A 77 kN gas spring balances a robot's lower arm. Each of its two eyes hangs in a cast clevis on a pin like this one. Distances run from the outer face of the ear where the pin goes in.
- Clevis: two ears 29 mm thick with a 52 mm gap, bored Ø50.
- Eye: 42 mm wide, with a spherical bearing of Ø50 bore that may float 5 mm to either side.
- An M10 thread enters the first ear from its edge, 14.5 mm in, square to the pin.
- Access for the pin: only through a Ø60 hole in an outer wall, up to 320 mm away. The M10 thread is reached from the casting's open front.
- The pin must not wander, and must come out at service.
- 300 a year.

With the load taken as a point midway between the ears' centres, 81 mm apart, the pin sees 77 kN × 81 / 4 = 1,560 N m. On Ø50 that is 127 MPa, so turned 42CrMo4 has ample margin.

The pin is ground to Ø49.96, which slides into both ears and the eye, and it is 110 mm long to end flush with the far ear. A Ø58 × 4 head stops it on the first ear and still passes the Ø60 access hole.

Nobody can reach it by hand down that hole, so the head has an M12 thread for a puller. A groove 14 mm wide and 3 mm deep lies under the M10 thread. A set screw standing in it keeps the pin from wandering. The groove lies wholly inside the ear, away from the highest bending. The pin is blackened, since paint would spoil the fit.

The part in OpenSCAD (millimetres):

```openscad
// Spring pin.

$fn = 96;

SLIP = 0.04;
EAR_T = 29;
LOCK_GROOVE = [14, 3];  // width, depth
EYE_FLOAT = 5;
BALANCER_PIN = 50;
EYE_WIDTH = 42;
PIN_HEAD = 58;
PIN_HEAD_T = 4;

THREAD_D = 12;
THREAD = 20;
PITCH = 1.75;
TAP_DRILL = 10.2;
CHAMFER = 1;
eps = 0.01;

EAR_GAP = EYE_WIDTH / 2 + EYE_FLOAT;
PIN_LENGTH = 2 * (EAR_GAP + EAR_T);  // over the two ears

// A groove round a pin of that diameter, for a set screw's tip
module neck(z, d, width, depth) {
    translate([0, 0, z - width / 2])
        difference() {
            cylinder(h = width, d = d + 2);
            translate([0, 0, -eps])
                cylinder(h = width + 2 * eps, d = d - 2 * depth);
        }
}

// A threaded hole down from z = 0, with the drill's point below it
module tapped(size, core, thread, pitch) {
    depth = thread + 3 * pitch;
    point = core / 2 * tan(31);
    rotate_extrude()
        polygon([
            [0, -depth - point],
            [core / 2, -depth],
            [core / 2, -thread],
            [size / 2, -thread],
            [size / 2, eps],
            [0, eps]
        ]);
}

module turned() {
    r = (BALANCER_PIN - SLIP) / 2;
    head_r = PIN_HEAD / 2;
    rotate_extrude()
        polygon([
            [0, -PIN_LENGTH],
            [r - CHAMFER, -PIN_LENGTH],
            [r, -PIN_LENGTH + CHAMFER],
            [r, 0],
            [head_r - CHAMFER, 0],
            [head_r, CHAMFER],
            [head_r, PIN_HEAD_T - CHAMFER],
            [head_r - CHAMFER, PIN_HEAD_T],
            [0, PIN_HEAD_T]
        ]);
}

module spring_pin() {
    difference() {
        turned();
        // for a puller
        translate([0, 0, PIN_HEAD_T])
            tapped(THREAD_D, TAP_DRILL, THREAD, PITCH);
        // for the set screw's tip
        neck(-EAR_T / 2, BALANCER_PIN, LOCK_GROOVE[0], LOCK_GROOVE[1]);
    }
}

spring_pin();
```
